This end piece turns a pool robot's brush tube and carries it in its bearing. All distances are from the tube's middle.

The tube ends at 128; it is 36 across with a 32 bore and has four keys inside, 3 wide and 2 high. A soft sleeve on it, 40 across, must not creep off the end. The bearing bush runs from 131 to 149. Its bore narrows from 14.3 to 14.0, and its inner face, 24 across, takes end thrust. A 24 mm pinion sits from 166 to 181, with a hexagon socket that narrows from 11.4 across flats to 11.15 at 178.5, and a 4.4 hole for an end screw.

The brush takes 1 N m at 130 rpm, or 3 N m if it jams. The tube has to fill with water and drain again. It works in chlorinated water with some grit. Yearly need: 100,000.

A jam sets the size. At the pinion's 12 mm radius, 3 N m makes about 266 N, acting 24.5 outside the bush. The spindle there is 13.7 across with an 8.3 core, so it sees about 30 MPa. Plain acetal would be near its limit over time, so I choose nylon with 30 % glass, injection moulded and drawn along the axis.

The spindle tapers from 14.0 with the mould's draft, matching the bush and leaving 0.3 of play. It is cored to keep the wall even. Beyond it an 11 mm hexagon drives the pinion, with a pilot in its end for a 3.9 screw.

At the other end, a spigot goes 18 into the tube with a light press, and four slots over the keys take the torque. The 48 mm flange stops the sleeve and runs 0.4 from the bush's face. Four 2.6 holes through the flange let water in and out. They stand 11.5 from the axis, so the bush's face covers about two thirds of each; water passes through the outer 0.9 and the 0.4 gap, which slows the filling and draining but doesn't stop them.

The part in CadQuery (millimetres):

```python
"""Brush drive plug."""

import math
import cadquery as cq

WALL = 2.6
FINE_DRAFT = 0.6  # spindle, hexagon, slots and holes
PILOT = 3.1
GEAR_IN = 166
GEAR_OUT = 181
FRONT_TUBE_D = 36
FRONT_HALF = 128
TUBE_KEYS, TUBE_KEY = 4, 3  # keys inside the brush tubes, and their width
TUBE_WALL = 2
BRUSH_HEXAGON = 11
SPINDLE_D = 14
EYE_IN = 133


def lean(height, draft=FINE_DRAFT):
    return abs(height) * math.tan(math.radians(draft))


def turned(profile):
    """A profile (radius, height) revolved about the Z axis."""
    return cq.Workplane("XZ").polyline(profile).close().revolve(360, (0, 0, 0), (0, 1, 0))


def post(z0, z1, d):
    """A round boss or hole, d across at its tip z1 and wider at its root z0."""
    return turned([(0, z0), (d / 2 + lean(z1 - z0), z0), (d / 2, z1), (0, z1)])


def pilot(mouth, end, d=PILOT):
    """A thread-forming screw's hole, with its lead-in."""
    return turned([(0, mouth + 1), (d / 2 + 0.5, mouth + 1), (d / 2 + 0.5, mouth), (d / 2, mouth - 0.6),
                   (d / 2 - lean(end - mouth, 0.55), end), (0, end)])


def tube_end(tube_d, half, flange_d):
    """A flange with the spigot that is pressed into a brush tube, slotted for its keys; holes let the tube flood and drain."""
    r = tube_d / 2 - TUBE_WALL + 0.04
    body = turned([(0, half + WALL), (flange_d / 2, half + WALL), (flange_d / 2, half), (r, half), (r, half - 8), (r - 0.2, half - 17), (r - 0.8, half - 18),
                   (r - 2.1, half - 18), (r - 2.5, half), (0, half)])
    length, width, depth = 4.4, TUBE_KEY + 0.1, 19
    slot = (
        cq.Workplane("XY", origin=(r - 1.2, 0, half))
        .rect(length, width)
        .workplane(offset=-depth)
        .rect(length + 2 * lean(depth), width + 2 * lean(depth))
        .loft(ruled=True)
    )
    hole = post(half + WALL + 1, half - 1, 2.6).translate((r - 4.5, 0, 0))
    for k in range(TUBE_KEYS):
        angle = 360 * k / TUBE_KEYS
        body = body.cut(slot.rotate((0, 0, 0), (0, 0, 1), angle))
        body = body.cut(hole.rotate((0, 0, 0), (0, 0, 1), angle + 180 / TUBE_KEYS))
    return body


def spindle(z):
    return SPINDLE_D - 2 * lean(z - EYE_IN)


def brush_plug(end):
    return (
        tube_end(FRONT_TUBE_D, FRONT_HALF, FRONT_TUBE_D + 12)
        .union(post(FRONT_HALF + 1, end, spindle(end)))
        .cut(post(FRONT_HALF - 1, end - 2.4, 8))
    )


shoulder, tip = GEAR_IN - 0.3, GEAR_OUT - 2.5
hexagon = (
    cq.Workplane("XY", origin=(0, 0, shoulder))
    .polygon(6, (BRUSH_HEXAGON + 2 * lean(tip - shoulder)) * 2 / math.sqrt(3))
    .workplane(offset=tip - shoulder)
    .polygon(6, BRUSH_HEXAGON * 2 / math.sqrt(3))
    .loft(ruled=True)
)

result = brush_plug(shoulder).union(hexagon).cut(pilot(tip, GEAR_IN - 6))
```
